- First reduction after a miniature gearmotor that turns or pans a pipe camera.
- The motor's 14-tooth pinion is cut to match this wheel; the shaft distance can follow.
- The wheel drives a shaft whose 14-tooth pinion walks round a 46-tooth gear. Both stages together must reduce by at least 9 to 1.
- Shaft seat: Ø5.5, with a flat 2.3 from its centre.
- Room: Ø18, and 2.3 along the shaft.
- Load: a clutch on the 46-tooth gear slips at 1.4 N m, which is 0.43 N m on this shaft.
- Greased, sealed housing.
- 120 a year.

The second stage gives 46 / 14 = 3.29, so this one must give at least 2.74, or 39 teeth. I take 40: 2.86 here and 9.4 in all. At module 0.4 the wheel is 16.8 over its teeth and fits the Ø18 room; module 0.5 would make it 21.

The wheel is 2 wide, which leaves 0.3 of axial room. When the clutch slips, the teeth carry 0.426 / 0.008 = 53 N, and the root stress is 53 / (2 × 0.4 × 0.389) = 170 MPa. That calls for steel, so it is 42CrMo4, hobbed and hardened.

A key would not fit so small a hub. The bore is broached to a D, 5.53 across, which carries the torque on the shaft's flat; the 0.03 of play is room for retaining compound.

CAD program (CadQuery, mm):

```python
"""Lay wheel."""

import math
import cadquery as cq


def polar(radius, angle, about=(0, 0)):
    return about[0] + radius * math.cos(math.radians(angle)), about[1] + radius * math.sin(math.radians(angle))


LAY_WHEEL = (0.4, 40, 2, 0.04)
LAY_HUB = 5.5


def flatted_section(shaft):
    """A D bore, with room for retaining compound."""
    diameter = shaft + 0.03
    flat = diameter * 5 / 12
    half = math.sqrt((diameter / 2) ** 2 - flat ** 2)
    return cq.Workplane("XY").moveTo(-half, flat).threePointArc((0, -diameter / 2), (half, flat)).close()


def tooth_angle(radius, module, teeth, backlash):
    """Half the angle that a 20 degree involute tooth takes at that radius."""
    pressure = math.radians(20)
    here = math.acos(min(1, module * teeth / 2 * math.cos(pressure) / radius))
    return math.degrees((math.pi / 2 - backlash / module) / teeth + math.tan(pressure) - pressure - math.tan(here) + here)


def gear_outline(module, teeth, backlash):
    pitch = module * teeth / 2
    root, tip = pitch - 1.25 * module, pitch + module
    foot = max(pitch * math.cos(math.radians(20)), root + 0.3 * module)
    radii = [root, foot, (2 * foot + tip) / 3, tip]
    angles = [tooth_angle(r, module, teeth, backlash) for r in radii]
    step = 360 / teeth
    outline = cq.Workplane("XY").moveTo(*polar(root, -angles[0]))
    for k in range(teeth):
        middle = step * k
        up, down = ([polar(r, middle + side * a) for r, a in zip(radii, angles)] for side in (-1, 1))
        onward = polar(root, middle + step - angles[0])
        outline = (
            outline.lineTo(*up[1])
            .threePointArc(up[2], up[3])
            .threePointArc(polar(tip, middle), down[3])
            .threePointArc(down[2], down[1])
            .lineTo(*down[0])
            .threePointArc(polar(root, middle + step / 2), onward)
        )
    return outline.close()


module, teeth, width, backlash = LAY_WHEEL
result = gear_outline(module, teeth, backlash).extrude(width).cut(flatted_section(LAY_HUB).extrude(width))
```
